Two side cheeks carry a robot's upper arm; this part ties them to the turntable and houses the shoulder motor. Datum: turning axis on the turntable, x forward, y up, z across.

- Turntable: M6 threads at x −30, z ±26 and x 50, z ±30; 6 mm pins at x 72 and −35, z 0.
- Cheeks: inner faces at z ±57, each with M6 screws at (33, 14), (−24, 14), (−27, 54) and 6 mm pins at (58, 30), (−33, 33).
- Motor: 60 mm square, across at (33, 75), from z 65 to −49; it slides 3 mm along the line to the shoulder axis at (93, 164). Its plug stands out 10 mm on the side away from that axis, near the −z end.
- Upper arm: a 58 mm radius drum on the shoulder axis, then a waist 39 mm to each side of its middle line, which swings forward to 62° below level.
- Cables rise through a 36 mm hole at the centre and leave toward −z.
- Loads: 280 Nm about the shoulder axis, 455 Nm about the vertical.
- 300 a year.

The motor and the swinging arm shape this block from both sides. I cast it in A356 with a cored room, 74 × 62 mm, right across for the motor. The core also leads down to the 36 mm cable way.

A hump of 47 mm radius covers the motor. The shoulder axis is 107.4 mm away, so the arm's 58 mm drum clears it by 2.4 mm. The front ends in a flat nose at x 95 with a rounded top, which the waist passes with about 3 mm at its lowest.

Four M6 screws hold the block down from above. At 9 kN each, their friction takes 9 × 0.15 × 196 = 265 Nm of the stop's 455. The pins, 107 mm apart, take the other 190 Nm with 1.8 kN each. The front screws sit at the bottom of deep wells, whose mouths are widened for plugs.

Side and bottom faces are milled; the rest is powder coated.

CAD program (CadQuery, mm):

```python
"""Shoulder block."""

import math
import cadquery as cq

SHOULDER_X, SHOULDER_Z = 93, 334
DRAFT = 1.1  # on castings and mouldings
STOCK = 2  # on cast faces that are machined
LEAD_IN = 0.5
PITCH = {3: 0.5, 4: 0.7, 5: 0.8, 6: 1.0}
CLEARANCE = {3: 3.4, 4: 4.5, 5: 5.5, 6: 6.6}
COUNTERBORE = {3: 6.2, 4: 8, 5: 9.5, 6: 11}
X = cq.Vector(1, 0, 0)
Y = cq.Vector(0, 1, 0)
Z = cq.Vector(0, 0, 1)
BELT_SIDE, CABLE_SIDE = 1, -1
SIDES = (BELT_SIDE, CABLE_SIDE)


def belt_centres(pitch, motor_teeth, teeth, length):
    """Centre distance of an HTD stage."""
    free = length - (teeth + motor_teeth) * pitch / 2
    step = (teeth - motor_teeth) * pitch / math.pi
    return round((free + math.sqrt(free**2 - 2 * step**2)) / 4, 1)


MOTOR_SQUARE = 60
BELT_2_CENTRES = belt_centres(5, 24, 30, 350)
TENSION_TRAVEL = 3
DISC_TOP = 170
DISC_BORE = 36
AXIS_2 = cq.Vector(SHOULDER_X, SHOULDER_Z - DISC_TOP)
SHOULDER_SLANT = 34
SHOULDER_JOINT_R = 60
CHEEK_IN = 57
SHOULDER_FOOT_R, SHOULDER_REAR, SHOULDER_KNEE = 90, -43, 43
BLOCK_NOSE, BLOCK_NOSE_TOP, BLOCK_NOSE_R, BLOCK_HUMP_R = 95, 84, 20, 47
CHEEK_SCREWS, CHEEK_DOWELS = ((33, 14), (-24, 14), (-27, 54)), ((58, 30), (-33, 33))
BLOCK_SCREWS, BLOCK_DOWELS, BLOCK_FLOOR = ((-30, 26), (-30, -26), (50, 30), (50, -30)), ((72, 0), (-35, 0)), 12
PLUG_SEAT = (18, 8)


class Holes:
    """A row of like holes. way points out of the metal; seat is a counterbore (d, depth)."""

    def __init__(self, way, points, d, depth, kind="drill", through=False, seat=(0, 0)):
        self.way = way
        self.points = points
        self.d = d
        self.depth = depth
        self.kind = kind
        self.through = through
        self.seat = seat

    @property
    def drill_d(self):
        return round(self.d - {"tap": PITCH.get(self.d), "ream": 0.2, "drill": 0}[self.kind], 1)

    @property
    def drill_depth(self):
        return self.depth + (0 if self.through else {"tap": 3 * PITCH.get(self.d, 0), "ream": 1, "drill": 0}[self.kind])


def tapped(way, points, d, depth):
    return Holes(way, points, d, depth, "tap")


def reamed(way, points, d, depth):
    return Holes(way, points, d, depth, "ream")


def cleared(way, points, d, depth, seat):
    return Holes(way, points, CLEARANCE[d], depth, through=True, seat=(COUNTERBORE[d], seat))


def polar(r, angle):
    return cq.Vector(r * math.cos(math.radians(angle)), r * math.sin(math.radians(angle)))


def hole_shape(h):
    r, core = h.d / 2, h.drill_d / 2
    if h.seat[0]:
        mouth = [(h.seat[0] / 2, 0), (h.seat[0] / 2, -h.seat[1]), (r, -h.seat[1])]
    else:
        mouth = [(r, 0)]
    pilot = [(core, -h.depth), (core, -h.drill_depth)] if h.drill_depth > h.depth else []
    tip = (0, -h.drill_depth - (0 if h.through else 0.6 * core))
    return (
        cq.Workplane("XZ")
        .polyline([(0, 0), *mouth, (r, -h.depth), *pilot, tip])
        .close()
        .revolve(360, (0, 0, 0), (0, 1, 0))
        .val()
    )


def tangent(point, centre, r, hand):
    """Where a line from the point touches the circle; hand 1 keeps the circle on its left."""
    reach = point - centre
    angle = math.atan2(reach.y, reach.x) + hand * math.acos(r / reach.Length)
    return centre + polar(r, math.degrees(angle))


BELT_2_ANGLE = 270 - SHOULDER_SLANT
MOTOR_2 = AXIS_2 + polar(BELT_2_CENTRES, BELT_2_ANGLE)


def front_edge(w, r=SHOULDER_JOINT_R, y=0):
    """The slanting front of the shoulder rises from a circle on the turntable to the round of the cheek."""
    foot = cq.Vector(math.sqrt(SHOULDER_FOOT_R**2 - w**2), 0)
    top = tangent(foot, AXIS_2, r, 1)
    return foot + (top - foot) * (y / top.y), top


BLOCK_TOP = math.ceil(MOTOR_2.y + BLOCK_HUMP_R)
BLOCK = {
    **{f"cheek {side}": tapped(Z * side, [cq.Vector(*p, side * CHEEK_IN) for p in CHEEK_SCREWS], 6, 17) for side in SIDES},
    **{f"cheek dowels {side}": reamed(Z * side, [cq.Vector(*p, side * CHEEK_IN) for p in CHEEK_DOWELS], 6, 8) for side in SIDES},
    "rear screws": cleared(Y, [cq.Vector(x, MOTOR_2.y, w) for x, w in BLOCK_SCREWS[:2]], 6, MOTOR_2.y, MOTOR_2.y - 36),
    "front screws": cleared(Y, [cq.Vector(x, BLOCK_TOP, w) for x, w in BLOCK_SCREWS[2:]], 6, BLOCK_TOP, BLOCK_TOP - 26),
    "plug seats": Holes(Y, [cq.Vector(x, BLOCK_TOP, w) for x, w in BLOCK_SCREWS[2:]], COUNTERBORE[6], PLUG_SEAT[1] + 1, through=True, seat=PLUG_SEAT),
    "dowels": reamed(Y * -1, [cq.Vector(x, 0, w) for x, w in BLOCK_DOWELS], 6, 8),
}


def block_casting():
    knee, half = cq.Vector(SHOULDER_REAR, SHOULDER_KNEE), CHEEK_IN + STOCK
    back = tangent(knee, MOTOR_2, BLOCK_HUMP_R, -1)
    throat = MOTOR_2 + polar(BLOCK_HUMP_R, 14)
    nose = cq.Vector(BLOCK_NOSE, BLOCK_NOSE_TOP - BLOCK_NOSE_R)
    outline = (
        cq.Workplane("XY")
        .polyline([back, knee, (SHOULDER_REAR, -STOCK - 1), (BLOCK_NOSE, -STOCK - 1), nose])
        .tangentArcPoint(throat, relative=False)
        .threePointArc(MOTOR_2 + Y * BLOCK_HUMP_R, back)
        .close()
        .val()
    )
    profile = (
        cq.Sketch()
        .face(outline)
        .vertices(cq.selectors.NearestToPointSelector(throat.toTuple()))
        .fillet(5)
    )
    # A prism with draft to both sides of the parting at z = 0
    casting = cq.Workplane("XY").placeSketch(profile).extrude(half, taper=DRAFT).mirror("XY", union=True)

    chin = []
    for w in (-half - 1, -half / 2, 0, half / 2, half + 1):
        low, top = front_edge(w, y=-10)
        corners = [(low.x, low.y, w), (top.x + 5, low.y, w), (top.x, top.y, w)]
        chin.append(cq.Wire.makePolygon([cq.Vector(*p) for p in corners], close=True))
    return casting.cut(cq.Solid.makeLoft(chin))


def block_core():
    """The motor's room, which runs down to the way of the harness."""
    length, depth = 10, CHEEK_IN + 25
    window = (
        cq.Workplane(cq.Plane(MOTOR_2, polar(1, BELT_2_ANGLE), Z))
        .center(length / 2, 0)
        .box(MOTOR_SQUARE + TENSION_TRAVEL + 1 + length, MOTOR_SQUARE + 2, 2 * depth)
        .edges("|Z")
        .fillet(MOTOR_SQUARE / 8)
    )
    way = (
        cq.Workplane("XY")
        .box(16 + 24, 56 - BLOCK_FLOOR, depth + 22, centered=False)
        .translate((-16, BLOCK_FLOOR, -depth))
        .edges()
        .fillet(8)
    )
    return window.union(way)


block = block_casting().cut(block_core())

# Machined foot and cheek faces
block = block.intersect(cq.Workplane("XY").box(999, 999, 2 * CHEEK_IN, centered=(True, False, True)))

for holes in BLOCK.values():
    shape = hole_shape(holes)
    for point in holes.points:
        block = block.cut(shape.moved(cq.Plane(point, X, holes.way).location))

# Cable way, with a lead-in at its mouth
cable_way = (
    cq.Workplane("XY")
    .polyline([
        (0, 0),
        (DISC_BORE / 2 + LEAD_IN, 0),
        (DISC_BORE / 2, LEAD_IN),
        (DISC_BORE / 2, BLOCK_FLOOR + 12),
        (0, BLOCK_FLOOR + 12),
    ])
    .close()
    .revolve(360, (0, 0, 0), (0, 1, 0))
)
block = block.cut(cable_way)

result = block
```
